A gear motor's output shaft needs a front bearing that also centres the unit in its mounting panel. Measure from the plane where cover and panel meet, forwards positive.

- Shaft: Ø5.97 mm, about 200 rpm, both ways.
- Cover: zinc, bore Ø10 H7 from -2.6 to 0 mm. The bearing must stay tight in it when warm.
- Panel: 3 mm thick, with a Ø10 H7 hole that must slip over by hand.
- Shim on the output gear: Ø12 mm outside, front face at -3.7 mm. It needs 0.2 mm of end play and may push forwards.
- The auger's hub starts at +5 mm.
- Radial load: up to 190 N.
- No oiling in service; dusty, 5 to 50 °C.
- Quantity: 20,000 a year.

With no oiling in service, the bearing must bring its own oil, so I choose oil-soaked sintered bronze. The step between press seat and pilot isn't a catalogue shape. It is turned dry from bar, with bore, seat, pilot and shoulder cut in one holding; a sharp tool leaves the bore's pores open.

The bush is 7 mm long, from -3.5 to +3.5, which passes the panel and stays clear of the hub. Between the bore's chamfers the load gives 190 / (6 × 6.55) = 4.8 MPa.

A Ø12 × 0.9 flange sits behind the cover. It takes the shim's push and keeps the bush from being driven out forwards. The seat is Ø10.03, for a press in the zinc; a short cone then drops to 9.97, which slips into the panel's hole. The Ø6 bore leaves the shaft 0.03 of play. The press would close the bore and take part of that, so the bush goes in on a mandrel that keeps the bore at size.

The part in FreeCAD (millimetres):

```python
"""Front bush. Oil-soaked sintered bronze, pressed into the cover from inside.

The bush is built with Z = 0 at its flange's rear face and +Z forwards; cover and panel meet at Z = 3.5.
The levels whose names end in _Z are counted from the rear face of the gearbox's case instead.
"""

import FreeCAD as App
import Part
from FreeCAD import Vector

CASE_H = 12.2
FLOOR = 1.5
LEAD_IN = 0.3
FLANGE_T = 2
PANEL_H = 1
POCKET_DEPTH = 1.1
WEB_T = 1.5  # under the pockets
FIRST_BOSS_H = 1
PRESS = 0.03
PLAY = 0.03
END_PLAY = 0.2  # between the shim and the bush's flange
LEVEL_GAP = 0.5  # between wheels that overlap
FIRST_WHEEL_W = 2
SECOND_WHEEL_W = 2.5
OUTPUT_WHEEL_W = 3.2
SHAFT_D = 6
BUSH_D = 10  # H7 in the cover; what stands out is the pilot for a 10 H7 hole
BUSH_OUT = 3.5
BUSH_EDGE = 0.15
BUSH_FLANGE_D = 12
FRONT_SHIM_T = 0.3  # DIN 988; another thickness sets the end play
FLANGE_Z = CASE_H + FLANGE_T
FACE_Z = FLANGE_Z + PANEL_H
POCKET_Z = FACE_Z - POCKET_DEPTH
CEILING_Z = POCKET_Z - WEB_T
FIRST_WHEEL_Z = FLOOR + FIRST_BOSS_H
SECOND_WHEEL_Z = FIRST_WHEEL_Z + FIRST_WHEEL_W + LEVEL_GAP
OUTPUT_WHEEL_Z = SECOND_WHEEL_Z + SECOND_WHEEL_W + LEVEL_GAP
FRONT_SHIM_Z = OUTPUT_WHEEL_Z + OUTPUT_WHEEL_W
BUSH_Z = FRONT_SHIM_Z + FRONT_SHIM_T + END_PLAY
BUSH_FLANGE_T = CEILING_Z - BUSH_Z
BUSH_L = FACE_Z + BUSH_OUT - BUSH_Z

# Half section as (radius, height), up the bore and down the outside
profile = [
    (SHAFT_D / 2 + LEAD_IN, 0),
    (SHAFT_D / 2, LEAD_IN),
    (SHAFT_D / 2, BUSH_L - BUSH_EDGE),
    (SHAFT_D / 2 + BUSH_EDGE, BUSH_L),
    ((BUSH_D - PLAY) / 2 - BUSH_EDGE, BUSH_L),
    ((BUSH_D - PLAY) / 2, BUSH_L - BUSH_EDGE),
    ((BUSH_D - PLAY) / 2, BUSH_L - BUSH_OUT),
    ((BUSH_D + PRESS) / 2, BUSH_L - BUSH_OUT - BUSH_EDGE),
    ((BUSH_D + PRESS) / 2, BUSH_FLANGE_T),
    (BUSH_FLANGE_D / 2, BUSH_FLANGE_T),
    (BUSH_FLANGE_D / 2, 0),
]
points = [Vector(r, 0, z) for r, z in profile]
section = Part.Face(Part.makePolygon(points + points[:1]))
bush = section.revolve(Vector(0, 0, 0), Vector(0, 0, 1), 360)

result = bush
Part.show(result)
```
